This panel forms the right rear side of a patrol robot's welded body, 50 a year, outdoors. In mm, x from the centreline, y from the front axle and z from the floor: it continues the front side panel from y = 832, whose section runs through x/z = 480/1,012 at the deck, 550/965, 550/760 and 495/709, and it ends at a tail corner that runs in plan from x = 550, y = 1,170 to x = 400, y = 1,300. Underneath, at z = 709, it stands on a 28 mm washer at x = 466, y = 900, where an M8 screw from below holds its eighth of a 100 kg body, and on sealing tape from x = 482 to 490, or from 466 to 490 behind y = 1,006. It carries a ranger at y = 1,077, z = 865 (two 9.6 mm eyes, pitch 33; M4 studs, pitch 80) and a 16 mm stop switch on the shoulder at y = 1,030. The pedestal of a weather probe stands on deck and shoulder, out to x = 542 and back to y = 912.

Side, shoulder, undercut and sill follow one another round the section, so a single blank with three bends makes them all, and only the ends, the deck's edge and the pedestal's foot need welding. It is 1.5 mm DC01, laser-cut and folded with a 4 mm inner radius.

The sill is my own addition to the section. It turns inward 48 mm, to x = 447, which covers the washer's inner edge at 452 and gives the sealing tape a flat land beside it. A 10.5 mm hole takes a pressed-in M8 nut, because the closed body leaves no way to hold a loose one. The sill's rear end follows the tail corner's inner face, from y = 1,217 at x = 493 to y = 1,257 at x = 447, and is welded to it. A 45-degree cut, away from the tail corner, would leave an open notch about 3 mm long and up to 7 mm wide just outside the tape, where the rear wheel's spray gets into the body. The weld also fills the gap of under 3 mm that the bend's square end leaves there, and is ground flush for the tape.

The ranger's 4 mm holes take flush studs, which disappear under the paint. The stop switch has a 16.2 mm hole on the sloping shoulder, where a bystander sees it and can strike it from above.

The part in FreeCAD (millimetres):

```python
"""Rear flank right: drawn as the left panel and mirrored, so the brief's x counts negative here."""

import math
import FreeCAD as App
import Part
from FreeCAD import Vector

LEFT = Vector(1, 0, 0)
UP = Vector(0, 0, 1)
CLINCH = {4: (5.4, 7.9, 2), 5: (6.4, 8.7, 2), 6: (8.7, 11, 4), 8: (10.5, 12.7, 5.5)}  # hole, body, height
SEAM = 0.05  # each plate stands back this far from a welded corner


def normal_of(points):
    return (points[1] - points[0]).cross(points[2] - points[0]).normalize()


def face_of(points):
    return Part.Face(Part.makePolygon([*points, points[0]]))


def hole(at, out, d):
    """A round hole through the plate whose outer face holds the point at."""
    return Part.makeCylinder(d / 2, 3 * BODY_T, at + out * BODY_T, out * -1)


def stand_back(n, other):
    """How far a square-cut edge stands back so that it just meets the plate that it is welded to."""
    return BODY_T * math.tan(n.getAngle(other) / 2) + SEAM


def inset(points, backs):
    """The outline with each side moved inward by its own distance."""
    n, lines = normal_of(points), []
    for a, b, back in zip(points, [*points[1:], points[0]], backs):
        along = (b - a).normalize()
        lines.append((a + n.cross(along) * back, along))
    corners = []
    for i, (q, v) in enumerate(lines):
        p, u = lines[i - 1]
        corners.append(p + u * (n.dot((q - p).cross(v)) / n.dot(u.cross(v))))
    return corners


def fold(facets, welds, t, r):
    """A folded blank. facets are outlines on its outer face, from the sill up, each bent from the one before;
    welds has the distances that their rear edges stand back, and last that of the top edge."""
    normals = [normal_of(f) for f in facets]
    angles = [a.getAngle(b) for a, b in zip(normals, normals[1:])]
    backs = [0, *((r + t) * math.tan(a / 2) for a in angles), welds[-1]]
    flats = [inset(f, (backs[k], welds[k], backs[k + 1], SEAM)) for k, f in enumerate(facets)]
    solids = [face_of(f).extrude(n * -t) for f, n in zip(flats, normals)]
    for low, high, n, angle in zip(flats, flats[1:], normals, angles):
        start, end = max(low[3].y, high[0].y), min(low[2].y, high[1].y)
        a, b = Vector(low[3].x, start, low[3].z), Vector(low[3].x, end, low[3].z)
        section = face_of([a - n * t, a, b, b - n * t])
        solids.append(section.revolve(a - n * (r + t), Vector(0, -1, 0), math.degrees(angle)))
    return solids[0].multiFuse(solids[1:]).removeSplitter()


BODY_T = 1.5
BODY_X, DECK_X, SKIRT_X, TAIL_X = 550, 480, 495, 400  # half widths
FLANK_SEAM_Y, FLANK_END_Y, TAIL_Y = 832, 1170, 1300
DECK_Z, SHOULDER_Z, WAIST_Z, SILL_Z = 1012, 965, 760, 709
SILL_W, FLANK_BEND = 48, 4
CROSS_Y = (120, 340, 750, 900)  # the cross tubes that carry the body
BODY_BOLT_X = 466


def tail_cheek(x, z):
    return Vector(x, FLANK_END_Y + (TAIL_Y - FLANK_END_Y) * (BODY_X - x) / (BODY_X - TAIL_X), z)


def front(x, z):
    return Vector(x, FLANK_SEAM_Y, z)


def rear(x, z):
    return Vector(x, FLANK_END_Y, z) if z > WAIST_Z else tail_cheek(x, z)


def strip(a, b):
    return [front(*a), rear(*a), rear(*b), front(*b)]


# sill, undercut, side and shoulder
REAR_FLANK = [strip((SKIRT_X - SILL_W, SILL_Z), (SKIRT_X, SILL_Z)),  # follows the tail corner, to which it is welded
              strip((SKIRT_X, SILL_Z), (BODY_X, WAIST_Z)),
              strip((BODY_X, WAIST_Z), (BODY_X, SHOULDER_Z)),
              strip((BODY_X, SHOULDER_Z), (DECK_X, DECK_Z))]
TAIL_CORNER = [[tail_cheek(BODY_X, SHOULDER_Z), tail_cheek(BODY_X, WAIST_Z), tail_cheek(SKIRT_X, SILL_Z)],
               [tail_cheek(BODY_X, SHOULDER_Z), tail_cheek(TAIL_X, SHOULDER_Z), Vector(DECK_X, FLANK_END_Y, DECK_Z)]]
SHOULDER_MID = ((BODY_X + DECK_X) / 2, (SHOULDER_Z + DECK_Z) / 2)
STOP_AT = Vector(SHOULDER_MID[0], 1030, SHOULDER_MID[1])
BUTTON_HOLE = 16.2
SONAR_PITCH, SONAR_HOLE = 33, 10
SONAR_STUDS = 80
FLANK_SONAR_AT = Vector(BODY_X, 1077, 865)


def make_rear_flank_left():
    sill, undercut, side, shoulder = [normal_of(f) for f in REAR_FLANK]
    corner, corner_top = [normal_of(f) for f in TAIL_CORNER]
    welds = [stand_back(sill, corner), stand_back(undercut, corner), stand_back(side, corner),
             stand_back(shoulder, corner_top), stand_back(shoulder, UP)]
    blank = fold(REAR_FLANK, welds, BODY_T, FLANK_BEND)
    holes = []
    # Holes for the sonar's two studs, and the openings that it works through
    for pitch, d in ((SONAR_STUDS, 4), (SONAR_PITCH, SONAR_HOLE)):
        for s in (-1, 1):
            holes.append(hole(FLANK_SONAR_AT + Vector(0, s * pitch / 2, 0), LEFT, d))
    holes.append(hole(STOP_AT, shoulder, BUTTON_HOLE))
    holes.append(hole(Vector(BODY_BOLT_X, CROSS_Y[3], SILL_Z), sill, CLINCH[8][0]))
    return blank.cut(holes)


part = make_rear_flank_left()

result = part.mirror(Vector(0, 0, 0), LEFT)
Part.show(result)
```
